The starter battery of our standby generator sits low inside the frame, its long side along one rail. It is 278 mm long, 175 mm wide and 190 mm high, with its edges rounded by 4 mm, and weighs 18 kg. Design what carries it.

The battery's base is 28 mm above the fuel tank's lid, and nothing may rest on the lid. The rail offers a flat upright face from 20 to 153 mm above the lid. Along the rail, 230 mm is free on each side of the battery's middle.

A bought block clamps the base at each end. Its M6 bolt comes from above, on the battery's long centreline, 153 mm from the middle; the block ends at 173 mm. There is no room for a spanner underneath.

When the set is craned, the battery's weight counts double: 18 × 9.81 × 2 = 353 N. Damp, and possibly a little acid. 1,200 a year.

Only the rail can carry the battery, so the tray is a shelf that sticks out from it. I laser-cut and fold it from 3 mm S235, weld it to the rail and paint it with the frame.

The floor is 370 × 182 mm. Between its two upturned edges there is 176 mm, half a millimetre each side of the battery. The length takes both clamping blocks with 12 mm to spare at each end.

The edge at the rail is 70 mm high, to spread the tipping moment over a tall joint. The battery's middle is 91 mm out, so the floor sees 353 × 91 / (370 × 3² / 6) = 58 MPa where it meets that edge. The opposite edge is 25 mm high; it stiffens the floor and stops the battery sliding inward.

Two M6 holes, 306 mm apart, are tapped in the floor because a nut couldn't be held below. The ends stay open, so water runs off.

CAD program (CadQuery, mm):

```python
"""Battery tray, drawn upside down: the floor's underside is on z = 0, its edges point to -z, and the rail is at +y."""

import cadquery as cq

TRAY_L, TRAY_W, TRAY_T = 370, 182, 3
BATTERY = (278, 175, 190)
FRONT_FLANGE, BACK_FLANGE = 25, 70
HOLD_DOWN_BOLTS = [(BATTERY[0] / 2 + 14, 0), (-BATTERY[0] / 2 - 14, 0)]

y, t = TRAY_W / 2, TRAY_T

# section of the folded sheet, its outer face on z = 0
tray = (
    cq.Workplane("YZ")
    .polyline([
        (-y, 0), (y, 0), (y, -BACK_FLANGE), (y - t, -BACK_FLANGE),
        (y - t, -t), (-y + t, -t), (-y + t, -FRONT_FLANGE), (-y, -FRONT_FLANGE),
    ])
    .close()
    .extrude(TRAY_L / 2, both=True)
)

# bends, with an inner radius of one thickness
tray = (
    tray.edges("|X")
    .edges(cq.selectors.BoxSelector((-1, -y + t - 1, -t - 1), (1, y - t + 1, -t + 1)))
    .fillet(t)
)
tray = tray.edges("|X and >Z").fillet(2 * t)

# holes for the hold-down bolts
result = (
    tray.faces(">Z")
    .workplane(origin=(0, 0, 0))
    .pushPoints(HOLD_DOWN_BOLTS)
    .hole(6, 2 * TRAY_T)
)
```
